- Holds all the plugs of a linear axis in one place, so that its wiring is finished on the bench. 400 a year.
- Datum: the base's drive end (x) and underside (z); mm.
- It mounts on the base's flat side, which has bare M4 threads at x 12 and 24, z 20.5.
- Connectors, fitted from behind: two with M16 thread, flange 20, nut 19 across flats; three with M10 thread, flange 13, nut 12.
- It also takes an M4 earth screw for the 220 V motor, and an M4 clip for two sensor leads near the base's lower edge. The plate must connect the base to earth.
- Free room: x −15 to 35, z 30 to −90.
- Plugging in pushes with up to 50 N.

Five connectors and an earth point need a flat, conducting panel that hangs below the base. Laser-cut S235, 3 mm thick, gives all nine holes in one cut. Zinc plating keeps it conductive, so the two M4 screws in bare threads earth the base through it.

The plate is 42 × 104 mm. The two large connectors stand in one column, 28 mm apart, and the three small ones in another, 18 mm apart, so each nut can be turned. Holes are 16.2 and 10.2 mm for the M16 and M10 threads. The earth screw is at the bottom, and the clip's hole is 6 mm below the base.

A 50 N push at the lowest connector, 62 mm below the base's edge, bends the plate with 3,100 N mm / 63 mm³ = 49 MPa at that edge, and little more between the holes, so it needs no folded edge.

The model, in build123d:

```python
"""Connector plate.

The origin lies in its back face, at the base's x 8 and z 0; x points toward the drive end, y up, z away from the base.
"""

from build123d import *

UP = (0, 0, 1)
FROM_TOP = (Align.CENTER, Align.CENTER, Align.MAX)
CLEAR = {3: 3.4, 4: 4.5, 5: 5.5}
END_DOWEL = (55.5, 20.5)  # y and z
BRACKET_R = 3
PANEL_X, PANEL_W, PANEL_TOP, PANEL_H, PANEL_T = 8, 42, 28, 104, 3
PANEL_SCREWS = [(x, END_DOWEL[1]) for x in (12, 24)]
M12_SOCKET = dict(thread=16, hole=16.2, mate=12, flange=20, flange_t=3, front=10, tail=13, nut=19, nut_t=3)
M8_SOCKET = dict(thread=10, hole=10.2, mate=8, flange=13, flange_t=2, front=8, tail=10, nut=12, nut_t=2.5)
POWER_INLET, ENCODER_SOCKET, EARTH_STUD = (-1, -62), (-1, -34), (20, -70)  # x and z
SENSOR_SOCKETS = [(19.5, -20), (19.5, -38), (19.5, -56)]
PANEL_CLIP = (24, -6)


def facing(at, out):
    """The place at a point on a face, with z pointing out of it."""
    return Plane(at, z_dir=out).location


def drilled(points, out, d, depth):
    with Locations(*[facing(p, out) for p in points]):
        Cylinder(d / 2, depth, align=FROM_TOP, mode=Mode.SUBTRACT)


holes = [(p, M12_SOCKET["hole"]) for p in (POWER_INLET, ENCODER_SOCKET)] + [(p, M8_SOCKET["hole"]) for p in SENSOR_SOCKETS]
holes += [(p, CLEAR[4]) for p in (*PANEL_SCREWS, EARTH_STUD, PANEL_CLIP)]
with BuildPart() as plate:
    with BuildSketch():
        with Locations((0, PANEL_TOP - PANEL_H / 2)):
            RectangleRounded(PANEL_W, PANEL_H, BRACKET_R)
    extrude(amount=PANEL_T)
    for (x, z), d in holes:
        drilled([(PANEL_X - x, z, PANEL_T)], UP, d, PANEL_T)

result = plate.part
```
